At the closed end of a clutch cylinder's bore, this part seats two springs round a valve and must let brake fluid pass freely from a 3 mm port in the centre of the floor. Measured from the floor, the bore is 15.5 mm for 3 mm and then 15.87 mm; the return spring (12.4 mm inside, 15 mm outside, 47 N) ends at 4 mm; the valve's 8.2 mm seal moves between 0 and 5.8 mm; the valve spring, 5.2 mm outside, ends at 22.1 mm; and the piston's cap arrives at 23.5 mm, where it may press with 840 N if the pedal's stop is set wrong. The valve's 2.5 mm stem has a 3.8 mm head that must pass through at assembly, the fluid reaches 120 °C, and the yearly number is 30,000.

The shape is a tube on feet, with a pierced roof. I mould it in PA6 with 30% glass: one shot gives every seat, and the glass keeps it stiff in hot fluid.

Six feet, 3 mm wide and 4 mm high, carry the return spring on their upper faces. Five of them reach 15.1 mm across their flat ends and 15.4 mm across the corners, which centre the cage: with their draft, they have 0.07 mm a side where the 15.5 mm bore begins. The sixth carries the gate and is set back 0.5 mm, so that the gate's stub cannot touch the bore. The tube ends 2 mm above the floor, which opens windows between the feet for the fluid.

The tube is 11.8 mm outside, to fit in the return spring, with a 1.4 mm wall and 1° of draft. The roof has a 4.2 mm hole for the stem's head and a 5.8 mm pocket that centres the valve spring. If the piston's cap lands on it, the tube's thinnest ring has 45 mm²: 840/45 = 19 MPa.

CAD program (FreeCAD, mm):

```python
"""Valve cage. Z runs from the roof's outer face, at 0, to the bore's floor, at 23.5.

FLOOR and PISTON_X are places along the bore, from the cylinder's mounting face.
"""

import FreeCAD as App
import Part
from FreeCAD import Vector
from math import radians, tan

STROKE = 28
FLOOR = 54
PISTON_X = -38.5
PISTON_L = 40.5
COLLAR_END = 27.5
RETAINER_T = 0.5
RETAINER_PLAY = 0.4  # the retainer is the piston's cap; its open end stays this far off the piston's collar
CAGE_D, CAGE_WALL, CAGE_FLOOR, CAGE_HOLE, CAGE_POCKET_D, CAGE_WINDOW = 11.8, 1.4, 2.4, 4.2, 5.8, 2
FOOT_D, FOOT_W, FOOT_L, FEET = 15.1, 3, 4, 6
GATE_RELIEF = 0.5  # one foot is set back, so that the gate's vestige stays clear of the bore
DRAFT = 1
RETAINER_X = PISTON_X + COLLAR_END + RETAINER_PLAY
RETAINER_L = PISTON_X + PISTON_L + RETAINER_T - RETAINER_X
CAGE_X = RETAINER_X + RETAINER_L + STROKE
CAGE_L = FLOOR - CAGE_X

Z_AXIS = Vector(0, 0, 1)


def lean(length, angle=DRAFT):
    return length * tan(radians(angle))


r, wall, rim, seat = CAGE_D / 2, CAGE_WALL, CAGE_L - CAGE_WINDOW, CAGE_L - FOOT_L
pitch = 360 / FEET


def make_foot(x_in, x_out):
    """A foot along +X, drafted on all four sides."""
    d, w = lean(FOOT_L), FOOT_W / 2
    # a wedge narrows along Y, so it is stood up along Z
    foot = Part.makeWedge(
        x_in, 0, -w, -w + d, x_in + d,
        x_out, FOOT_L, w, w - d, x_out - d,
    )
    foot.rotate(Vector(0, 0, 0), Vector(1, 0, 0), 90)
    foot.translate(Vector(0, 0, seat))
    return foot


foot = make_foot(r - wall, FOOT_D / 2)
feet = [foot.rotated(Vector(0, 0, 0), Z_AXIS, i * pitch) for i in range(1, FEET)]
gate_foot = make_foot(r - wall, FOOT_D / 2 - GATE_RELIEF)

profile = [
    (CAGE_HOLE / 2, 0), (r - lean(seat), 0), (r, seat), (r - lean(rim - seat), rim),
    (r - wall, rim), (r - wall - lean(rim), CAGE_FLOOR),
    (CAGE_POCKET_D / 2, CAGE_FLOOR), (CAGE_POCKET_D / 2, wall), (CAGE_HOLE / 2, wall),
]
points = [Vector(x, 0, z) for x, z in profile]
cage = Part.Face(Part.makePolygon(points + points[:1])).revolve(Vector(0, 0, 0), Z_AXIS, 360)

# the widest edge at each of these heights is rounded
for height, radius in ((0, 0.5), (CAGE_FLOOR, 0.5), (wall, 0.3)):
    circles = [
        e for e in cage.Edges
        if isinstance(e.Curve, Part.Circle) and abs(e.Curve.Center.z - height) < 0.01
    ]
    cage = cage.makeFillet(radius, [max(circles, key=lambda e: e.Curve.Radius)])

result = cage.multiFuse(feet + [gate_foot]).removeSplitter()
Part.show(result)
```
